Overhead on a welding robot, a sheet-steel cup covers a pinion and is lowered by hand for service, 2.4 m above the floor. The cup weighs under 2 kg, is 178 mm across outside and has a 40 mm high wall of 3 mm sheet; it needs something on its outside that takes the 8 mm pin of a tether's shackle and gives the fitter's fingers a hold below the cup's floor. Volume is 30 a year, in spatter and grease.

Under 2 kg on a tether is a light load, so the cup's own 3 mm sheet will do. The lug is a flat S235 blank, laser-cut, then welded edge-on to the cup and painted with it.

It is 60 mm tall against a 40 mm wall. That leaves a good length to weld and an end that hangs below the cup's floor, where fingers can pull. It stands out 30 mm, with the 9 mm hole in the middle of that width. The shackle's 8 mm pin goes in freely, and 10.5 mm of metal remains outside it.

The two outer corners are rounded to 3 mm because hands go there. Of the two on the weld side, the upper one lies against the cup's wall and stays square. The lower one hangs free 23 mm below the cup's floor, just where fingers pull, and a square corner would dig into them. It is rounded to 3 mm as well.

The model, in FreeCAD:

```python
"""Guard lug."""

import FreeCAD as App
import Part
from FreeCAD import Vector

GUARD_T = 3
GUARD_LUG_W, GUARD_LUG_H, GUARD_LUG_HOLE = 30, 60, 9
CORNER_R = 3

w, h = GUARD_LUG_W, GUARD_LUG_H
plate = Part.makeBox(w, h, GUARD_T)

# the square corner lies against the cup's wall
rounded = [(0, 0), (w, 0), (w, h)]
corners = [
    e for e in plate.Edges
    if any(e.CenterOfMass.distanceToPoint(Vector(x, y, GUARD_T / 2)) < 1e-6 for x, y in rounded)
]
plate = plate.makeFillet(CORNER_R, corners)

hole = Part.makeCylinder(GUARD_LUG_HOLE / 2, GUARD_T, Vector(w / 2, 0.6 * h, 0))

result = plate.cut(hole)
Part.show(result)
```
